A cabinet door turns on two shoulder screws, one in the tube below it and one in the tube above. Design the piece that gives each screw its thread.

The tube is S235, 60 mm wide and 30 mm high with 3 mm walls, and will be drilled to suit. Take its face toward the door as datum. The screw's 8 mm shoulder stands on that face, and its M6 thread reaches 11 mm below it. At the lower tube a 16 mm nylon washer lies round the shoulder, so nothing may stand above the face.

Someone leaning on the open door puts 300 N sideways on the shoulder, 5 mm above the face. The tube is welded into a frame and powder coated. Each machine has two doors, which makes 800 pieces a year.

A 3 mm tube wall holds only three turns of M6, and a side load would rock the screw in it. I therefore pass a solid bush through both walls and weld it at each. The two walls, 27 mm apart from middle to middle, then take the tipping moment of 300 x 6.5 = 1,950 N·mm as a pair of forces of about 72 N.

It is 14 mm bright bar in S235, which welds readily to the tube. It is sawn to 30 mm and sits flush with both faces. The 16 mm washer covers the seam round the bush, so the weld on the face toward the door is ground flush; then the washer lies flat.

The M6 thread is 14 mm deep, 3 mm more than the screw reaches, with 2 mm of tap drill under it. The remaining 14 mm stay solid, which keeps the weld at the far face away from the thread. 14 mm bar leaves 4 mm of steel round the thread. A silicone plug keeps the powder out of the thread while the frame is coated.

The part in FreeCAD (millimetres):

```python
"""Pivot bush."""

import math
import FreeCAD as App
import Part
from FreeCAD import Vector

PITCH = {3: 0.5, 4: 0.7, 5: 0.8, 6: 1, 8: 1.25, 12: 1.75, 20: 2.5}
CORE = {3: 2.5, 4: 3.3, 5: 4.2, 6: 5, 8: 6.8}
SILL_H = 30
PIVOT_BUSH = 14


def drill(body, points, d, depth):
    """Holes from a face that looks up."""
    for x, y, z in points:
        body = body.cut(Part.makeCylinder(d / 2, depth, Vector(x, y, z - depth)))
    return body


def tap(body, points, thread, depth):
    """Blind threads, with the tap drill's run-on under them."""
    body = drill(body, points, CORE[thread], depth + math.ceil(2 * PITCH[thread]))
    return drill(body, points, thread, depth)


def make_pivot_bush():
    """Welded through a door rail, flush with both faces."""
    bush = Part.makeCylinder(PIVOT_BUSH / 2, SILL_H, Vector(0, 0, -SILL_H))
    return tap(bush, [(0, 0, 0)], 6, 14)


result = make_pivot_bush()
Part.show(result)
```
